Each half of a split furnace needs a tray for its fibre lining, 380 mm wide, 1300 mm long and about 35 kg; one half hangs upside down. Datum: the tube's axis at mid-length, with heating zones at 0 and ±360 mm. The lining's back lies 210 mm from the axis, and the tray's open side ends 4 mm from it. Ribs at ±75 and ±425 mm leave an opening 394 × 217 mm, and carry the tray by brackets spot welded to its back, ±155 mm across. Through the back pass, from each zone's centre, 10 mm terminal bushes at 141 mm along and ±20 mm across, and 8 mm thermocouples at 0 and 35 mm, each between M4 studs at ±23 mm. M4 studs stand at 108 and ±25 mm, M3 at 35, −43 and −67 mm. M6 pins enter both sides at ±115 mm, 125 mm deep. End plates are screwed on at ±660 mm, 40 and 170 mm deep. The back reaches 200 °C. 80 a year.

At 200 °C, with no chance to renew a coating, I choose bare 304 stainless. One millimetre is enough because the ribs carry the tray, and it keeps the hanging half light.

It is a folded channel, 382 mm wide outside and 1334 mm long. Each side ends in a lip turned 18 mm inward. The lips hold the boards when the tray hangs, and the boards slide in from the end. The lips are folded first, then the sides. The length leaves 17 mm beyond the lining at each end for the end plates' screws, in 4.5 mm holes.

All openings are laser cut in the flat: 10.5 mm for the bushes, 8.5 mm for the thermocouples, 8 mm to centre weld nuts for the pins, and small ones for studs beside the fittings. Both halves use the same pattern, so some holes stay unused in each.

CAD program (CadQuery, mm):

```python
"""Tray."""

import cadquery as cq

SIDES = (-1, 1)
LINER = 1
CLEAR = {3: 3.4, 4: 4.5, 5: 5.5, 6: 6.6, 8: 9}
WELD_NUT_HOLE = 8
SPLIT_GAP = 8
RIM_Z = SPLIT_GAP / 2  # each shell's rim, from the tube's axis
ZONE_L, BOARD, THROAT_T, BLANKET_T = 300, 48, 44, 8  # boards and blanket
ZONE_PITCH = ZONE_L + THROAT_T + 2 * BLANKET_T
ZONES = [k * ZONE_PITCH for k in (-1, 0, 1)]
LINING_L = 3 * ZONE_PITCH + 5 * THROAT_T
HEATER_W = 283
HEATER_H = 162
HEATER_PLAY = 0.5
LINING_W, LINING_H = HEATER_W + 2 * (HEATER_PLAY + BOARD), HEATER_H + BOARD
TRAY_L, TRAY_LIP, TRAY_DEEP = 1334, 18, LINING_H + LINER
TRAY_SCREW_X, TRAY_SCREW_Z = LINING_L / 2 + 10, (-40, -170)
ANCHOR_X = 115
ANCHOR_Z = -125
CUT_OUT = (35, -55)
CUT_OUT_STUDS = 24
STRIP_IN = LINING_W / 2 + LINER - TRAY_LIP
TAIL_X = 141
TAIL_Y = 20
BUSH_HOLE = 10.5
HOOD_W = 46
HOOD_STUDS = [(i * 25, HOOD_W / 2 + 10) for i in SIDES]
PROBE_HOLE = 8.5
PROBE_STUDS = 46
PROBE_X = (0, 35)  # in each zone, one thermocouple for the controller and one for the limiter


def drill(body, spots, d, depth, plane="XY", origin=(0, 0, 0)):
    """Round holes at spots of a plane, reaching depth to both sides of it."""
    holes = cq.Workplane(plane, origin=origin).pushPoints(spots).circle(d / 2).extrude(depth, both=True)
    return body.cut(holes)


y = LINING_W / 2 + LINER
floor = (0, 0, -TRAY_DEEP)
height = TRAY_DEEP - RIM_Z

inside = (
    cq.Workplane("XY", origin=(0, 0, LINER - TRAY_DEEP))
    .box(TRAY_L, LINING_W, height - 2 * LINER, centered=(True, True, False))
    .edges("|X")
    .fillet(LINER)
)
opening = cq.Workplane("XY", origin=(0, 0, -RIM_Z)).box(TRAY_L, 2 * STRIP_IN, 4 * LINER)
tray = (
    cq.Workplane("XY", origin=floor)
    .box(TRAY_L, 2 * y, height, centered=(True, True, False))
    .edges("|X")
    .fillet(2 * LINER)
    .cut(inside)
    .cut(opening)
)

tray = drill(tray, [(x + TAIL_X, j * TAIL_Y) for x in ZONES for j in SIDES], BUSH_HOLE, LINER, origin=floor)
tray = drill(tray, [(x + probe, 0) for x in ZONES for probe in PROBE_X], PROBE_HOLE, LINER, origin=floor)
tray = drill(tray, [(x + probe, j * PROBE_STUDS / 2) for x in ZONES for probe in PROBE_X for j in SIDES], 4, LINER, origin=floor)
tray = drill(tray, [(x + TAIL_X - across, along) for x in ZONES for along, across in HOOD_STUDS], 4, LINER, origin=floor)
tray = drill(tray, [(x + CUT_OUT[0], CUT_OUT[1] + j * CUT_OUT_STUDS / 2) for x in ZONES for j in SIDES], 3, LINER, origin=floor)
tray = drill(tray, [(x + i * ANCHOR_X, ANCHOR_Z) for x in ZONES for i in SIDES], WELD_NUT_HOLE, y, "XZ")
tray = drill(tray, [(i * TRAY_SCREW_X, z) for i in SIDES for z in TRAY_SCREW_Z], CLEAR[4], y, "XZ")

result = tray
```
